After winding, each stator slot is still open toward the rotor, and the wires must be kept in and insulated there. Design the piece that closes it.

Measured from the motor's axis, the slot's mouth is 2.6 mm wide and ends at radius 40. By radius 41 the slot is 7.35 wide, and from there each flank leans outward by 10°. An insulating liner 0.25 thick covers the flanks from radius 42 outward, with 0.05 of room behind it. The core is 80.5 long, and the liner stands 3 mm out at both ends. The wire is 0.95 mm. The drive runs at 400 V, and the winding can reach 150 °C. The piece goes in lengthwise with the coils, and resin fixes everything later. We use 27,000 a year.

The piece has to bridge the mouth and overlap the liner, so that no bare steel faces the wire. A thin channel does both and takes little room from the copper.

It is 0.25 mm PET film, laminated with aramid paper for the heat. Film slit to 86.5 mm, the liner's full length, is folded and cut off, so no mould is needed.

The closed side lies at radius 41 and is 6.6 mm wide, against a mouth of 2.6, so it can't slip out. Two legs follow the flanks to radius 45.5. They lie inside the liner and overlap it by 3.5 mm. Each leg has 0.05 mm of room to the liner for sliding in, which the resin fills. The folds have an outside radius of 1.2 mm, which keeps them out of the slot's corners and doesn't crack the film.

CAD program (build123d, mm):

```python
"""Slot wedge."""

import math
from build123d import *

BOND = 0.05  # room for adhesive or resin, a side
SHEET_T, SHEETS = 0.35, 230
STACK_L = SHEET_T * SHEETS
SLOTS = 18
TOOTH_W = 7
LINER_T = 0.25
LINER_CUFF = 3
WEDGE_BACK, WEDGE_TIP, WEDGE_R = 41, 45.5, 1.2


def tan(degrees):
    return math.tan(math.radians(degrees))


def outline(corners, plane=Plane.XY):
    """A closed sketch through (u, v) corners; a third number rounds the corner."""
    with BuildSketch(plane) as sketch:
        Polygon(*[c[:2] for c in corners], align=None)
        for u, v, radius in (c for c in corners if len(c) == 3):
            fillet(sketch.vertices().sort_by_distance((u, v, 0))[0], radius)
    return sketch.sketch


def slot_half_width(x, inset=0.0):
    """Half the width of a slot at x, between teeth with parallel flanks."""
    return x * tan(180 / SLOTS) - (TOOTH_W / 2 + inset) / math.cos(math.pi / SLOTS)


def mirrored(corners):
    return [*corners, *[(c[0], -c[1], *c[2:]) for c in corners[::-1]]]


def wedge_outline(inset, tip):
    """The mouth end of a slot, inset from the outside of its wedge."""
    back, side = WEDGE_BACK + inset, 2 * BOND + LINER_T + inset
    return outline(mirrored([(tip, slot_half_width(tip, side)), (back, slot_half_width(back, side), WEDGE_R - inset)]))


with BuildPart() as wedge:
    with BuildSketch(Plane.XY.offset(-LINER_CUFF)):
        add(wedge_outline(0, WEDGE_TIP))
        add(wedge_outline(LINER_T, WEDGE_TIP + 1), mode=Mode.SUBTRACT)
    extrude(amount=STACK_L + 2 * LINER_CUFF)

result = wedge.part
```
